An oil cylinder lies on top of a telescopic boom and drives its middle section, a rectangular tube 100 mm wide, with 5 mm walls and corners rounded to 10 mm. A pair of these parts holds the cylinder's eye, 74 mm wide, on a 25 mm pin. The pin's axis is 60 mm above the tube's top face and 45 mm behind its front end. A welded collar occupies the front 12 mm of the tube, and a bolted cover, 64 mm wide, lies on the centre line below the pin. With the boom drawn in, the mouth of the outer section stands 65 mm behind the pin. The cylinder pushes with 24.5 kN and pulls with 31.4 kN along the boom. Make 120 a year, for outdoor work.

Each of the pair takes half the pull, 15.7 kN, at 60 mm above its weld: 942 Nm. A laser-cut plate of 12 mm S355 suits that, standing lengthwise so that it bends on its edge. Its foot is 83 mm long, which gives 13,800 mm³ and 68 MPa. The foot is lopsided, 28 mm ahead of the pin and 55 behind, because the collar leaves only 33 mm in front. With inner faces 76 mm apart the plates clear both the cylinder's eye and the cover, and their outer faces come flush with the tube's sides, so the force goes down into its walls and not into the middle of its roof. Only the inner 2 mm of each foot stands on the flat, because the tube's corners are rounded, so the weld outside must fill the groove over the corner, which is 10 mm deep at the plate's outer face. The eye's radius is 26 mm round the 25 mm hole. Bearing pressure is 52 MPa. The hole is drawn at its finished size: the laser cuts it to 24 mm, and it is reamed to 25 after welding, through both plates together.

The part in CadQuery (millimetres):

```python
"""Barrel lug, drawn about the pin's axis: x runs toward the tube's front end, y up from the tube.

BOOM_W and TELE_W are the heights of the tube's axis and of the pin over the boom's pivot.
"""

import math
import cadquery as cq

MIDDLE_H = 140
BOOM_W = 170
TELE_W = 300
TELE_LUG_T = 12
TELESCOPE_PIN = (25, 100)


def tangent_point(x, y, r, side):
    """Where the line from (x, y) touches the circle of radius r about the origin; side is 1 or -1."""
    a = math.atan2(y, x) + side * math.acos(r / math.hypot(x, y))
    return r * math.cos(a), r * math.sin(a)


ahead = 28
behind = 55
eye_r = 26

root = BOOM_W + MIDDLE_H / 2 - TELE_W

result = (
    cq.Workplane("XY")
    .moveTo(-behind, root)
    .lineTo(ahead, root)
    .lineTo(*tangent_point(ahead, root, eye_r, 1))
    .threePointArc((0, eye_r), tangent_point(-behind, root, eye_r, -1))
    .close()
    .moveTo(0, 0)
    .circle(TELESCOPE_PIN[0] / 2)
    .extrude(TELE_LUG_T)
)
```
